- Latch slide of a plug-in battery module. A finger lifts it 8 mm; released, it locks the module behind a fixed keeper and presses a switch.
- Millimetres; x from the inboard side, y from the front, rearward positive, z from mid-height.
- Keeper: z −31.2 to −26.7, rear face y 9.5. The module enters rearward over it and may ride 0.8 high. Catch at least 3 deep; pull 100 N.
- Slot in the case for the bolt: x 6.6–8.9, y up to 26.5.
- Guides: faces at y −4.4 and −2.5, ribs at x 6.8 and 32.2.
- Knob spigot: 8.5 across, at x 20, z 0.
- Coil spring: inside 4.6, axis x 7.75, y 20, lower end z 9; pushes down with 3.6 to 7.1 N.
- Rest: a lug, top z 17, x 30.5–31.7, y 4–11.
- Switch: pressed from above by an adjustable M3 screw at x 27.3, y 5.6.
- 8,000 a year.

Bolt, knob seat, spring seat and switch finger must move as one, so they are one bent piece of 1.5 mm steel. A progressive die makes it, and zinc plating protects it.

The leg along the inboard side is the bolt. Its tip lies 0.5 mm above the module's underside, so it catches the 4.5 mm keeper by 4 mm, or by 3.2 mm if the module rides high. Then a 100 N pull presses with 100 / (3.2 x 1.5) = 21 MPa. The tip's rear is a ramp, 4.5 mm up over 12 mm, that lifts the bolt over the keeper as the module goes in.

A 3.6 mm wide nose on the leg stands inside the spring and keeps it upright. The spring pushes some 23 mm behind the face and would tilt the slide. A tail down to z −28 bears on the front guide and stops that.

The top bends into a 9.5 mm wide finger that rests on the lug. A tapped collar in it takes the adjusting screw.

The model, in OpenSCAD:

```openscad
// Slider. Carries the knob. Its leg is the bolt, ramped to ride over the keeper; the screw in its finger works the latch switch.

$fn = 96;
eps = 0.01;

KEEPER_Y = [0.3, 9.5];
MODULE_H = 62.4;
TOP = MODULE_H / 2;
REBATE_H = 5;
BEZEL_WALL = 1.8;
PLATE_Y = -7;
PLATE_T = 0.8;
SEAT_Y = PLATE_Y + PLATE_T;
BEZEL_BACK_Y = SEAT_Y + BEZEL_WALL;
KNOB_X = 20;
SLIDER_T = 1.5;
SLIDER_X = [7, 32];
SLIDER_Z = [-17, 15.5];
SLIDER_TAIL_Z = -28;  // the tail bears on the bezel, so that the slider can't cock
SLIDE_PLAY = 0.2;
SLIDER_Y = BEZEL_BACK_Y + SLIDE_PLAY;
BOLT_Y = [KEEPER_Y[1] + 0.5, 26];
BOLT_TIP_W = 4;
BOLT_TIP_Z = 0.5 - TOP;
FINGER_W = 9.5;
FINGER_Z = SLIDER_Z[1] + SLIDER_T;  // the face that rests on the bracket
SPIGOT_D = 8.5;
FLARE = 0.5;
SPRING_Y = 20;
SPRING_SEAT_Z = 9;
SPRING_GUIDE = [3.6, 18.5];
BRACKET_X = [11, 30.5, 48.4];
MICRO_T = 6.4;
LEVER_AT = [-8.6, 7.6];
ADJUSTER_REACH = 14.5;
MICRO_Y = 11.5;
COLLAR_H = 1.1;

ADJUSTER = [BRACKET_X[1] - MICRO_T / 2, MICRO_Y - LEVER_AT[0] - ADJUSTER_REACH];

function arc(r, c, from, to, n = 24) =
    [for (i = [0:n]) let (a = from + (to - from) * i / n) [c + r * cos(a), c + r * sin(a)]];

// Section of a bent sheet: its outer faces lie on the axes, and the inside radius of the bend is t.
module fold(a, b, t) {
    polygon(concat(
        [[a, 0], [a, t]],
        arc(t, 2 * t, 270, 180),
        [[t, b], [0, b]],
        arc(2 * t, 2 * t, 180, 270)
    ));
}

module rounded_rectangle(size, r) {
    offset(r) square([size[0] - 2 * r, size[1] - 2 * r], center = true);
}

// A hole up through a sheet that lies on z = 0, flared at the top.
module countersink(t, hole, sink) {
    flare = (sink - hole) / 2;
    translate([0, 0, -eps]) cylinder(d = hole, h = t + 2 * eps);
    translate([0, 0, t - flare]) cylinder(d1 = hole, d2 = sink + 2 * eps, h = flare + eps);
}

module sheet() {
    x0 = SLIDER_X[0];
    x1 = SLIDER_X[1];
    z0 = SLIDER_Z[0];
    z1 = SLIDER_Z[1];
    catch = BOLT_Y[0];
    heel = BOLT_Y[1];

    // face and leg
    translate([x0, SLIDER_Y, z0])
        linear_extrude(SPRING_SEAT_Z - z0)
            fold(x1 - x0, heel - SLIDER_Y, SLIDER_T);
    translate([x0 + 3 * SLIDER_T, SLIDER_Y, SLIDER_TAIL_Z])
        cube([x1 - x0 - 3 * SLIDER_T, SLIDER_T, z1 - SLIDER_TAIL_Z]);

    // finger
    translate([x1, SLIDER_Y, FINGER_Z + SLIDER_T])
        rotate([-90, 0, 90])
            linear_extrude(FINGER_W)
                fold(MICRO_Y - SLIDER_Y, FINGER_Z + SLIDER_T, SLIDER_T);

    // bolt and spring guide
    translate([x0, 0, 0])
        rotate([90, 0, 90])
            linear_extrude(SLIDER_T) {
                polygon([
                    [catch, z0 + eps],
                    [catch, BOLT_TIP_Z],
                    [catch + BOLT_TIP_W, BOLT_TIP_Z],
                    [heel, REBATE_H - TOP],
                    [heel, z0 + eps]
                ]);
                translate([SPRING_Y, SPRING_SEAT_Z]) rounded_rectangle(SPRING_GUIDE, 1);
            }
}

module slider(d = 3) {
    difference() {
        union() {
            sheet();
            // extruded and tapped collar
            translate([ADJUSTER[0], ADJUSTER[1], FINGER_Z + SLIDER_T - eps])
                cylinder(d = d + SLIDER_T, h = COLLAR_H + eps);
        }
        translate([KNOB_X, SLIDER_Y, 0])
            rotate([-90, 0, 0])
                countersink(SLIDER_T, SPIGOT_D, SPIGOT_D + 2 * FLARE);
        translate([ADJUSTER[0], ADJUSTER[1], FINGER_Z - eps])
            cylinder(d = d, h = SLIDER_T + COLLAR_H + 2 * eps);
    }
}

slider();
```
